At the far end of a belt axis a bracket carries the idler, and tensions the belt as well. Distances run outward from the rail's end, heights from the centre line of the slot in the rail's side.
- It lies on the slotted face. A double nut, 30 mm long with two M5 threads 20 mm apart, slides in the slot behind it and must stay inside the rail.
- The idler turns on an M5 screw, 19 mm out and 0.9 mm below the centre line.
- The belt pulls with up to 64 N toward the rail, 10 mm in front of the bracket's rail-side face.
- At least 4 mm of outward take-up, set with hand tools.
- Before take-up, it stops the carriage 40 mm inside the rail's end. The carriage's edge is 11.5 to 17.5 mm above the slot.
- A cover's inside is 40.6 mm high and ends 36.8 mm out.

We need 300 a year.

The nut already slides in its slot, so the whole plate can move to tension the belt. It needs neither long holes nor a jack screw: slacken two screws, pull it out, clamp it. That leaves a flat outline with round holes, laser cut from 3 mm 6061-T6 and anodised.

The screws sit 10 and 30 mm inside the rail's end. The nut's end is then 5 mm inside, and this is the take-up. The plate reaches 31 mm outward, so fully drawn out it still clears the cover's wall by 0.8 mm.

Its height of 39.5 mm fits the cover and puts the inner edge in the carriage's path. That edge moves out with the plate, to 35 mm inside the rail's end at full take-up: the carriage then gains 5 mm of travel, but comes no nearer to the idler. All M5 holes are 5.2 mm, close enough to locate plate and idler. The weakest section runs through a column of three holes: 64 × 11.5 / (23.9 × 3² / 6) = 21 MPa. Only the middle hole of each column takes a screw here.

CAD program (FreeCAD, mm):

```python
"""Idler plate."""

import FreeCAD as App
import Part
from FreeCAD import Vector

M5_CLOSE = 5.2  # close, since the screws locate the end plates and the idler
PLATE_T = 3
PLATE_W = 39.5
PLATE_R = 4
PLATE_LAP = 40  # along the rail; the idler plate slides there to tension the belt, and its two screws clamp it
PLATE_HOLE_X = (-10, -30)
PLATE_ROW = 10
IDLER_OUT = 19
TAKE_UP = 5  # the idler plate can go this much further out with its cover on; its tee nut is then flush with the rail's end
IDLER_PLATE_PLAY = 0.8  # to the cover's far wall, with all of the take-up used
IDLER_DROP = 0.9  # keeps the upper run level
COVER_WALL = 2.2
IDLER_COVER = dict(root=1.5, end=39, radius=2, corner=2, tab=-12, screw=-3.5, post=IDLER_OUT)
IDLER_PLATE_OUT = IDLER_COVER["end"] - COVER_WALL - IDLER_PLATE_PLAY - TAKE_UP
PLATE_HOLES = [(x, row * PLATE_ROW) for x in PLATE_HOLE_X for row in (-1, 0, 1)]
IDLER_PLATE_HOLES = [(x, y, M5_CLOSE) for x, y in PLATE_HOLES] + [(IDLER_OUT, -IDLER_DROP, M5_CLOSE)]
out = IDLER_PLATE_OUT
holes = IDLER_PLATE_HOLES

plate = Part.makeBox(out + PLATE_LAP, PLATE_W, PLATE_T, Vector(-PLATE_LAP, -PLATE_W / 2, 0))
corners = [e for e in plate.Edges if abs(e.CenterOfMass.z - PLATE_T / 2) < 1e-6]
plate = plate.makeFillet(PLATE_R, corners)
for x, y, d in holes:
    plate = plate.cut(Part.makeCylinder(d / 2, PLATE_T + 2, Vector(x, y, -1)))

result = plate
Part.show(result)
```
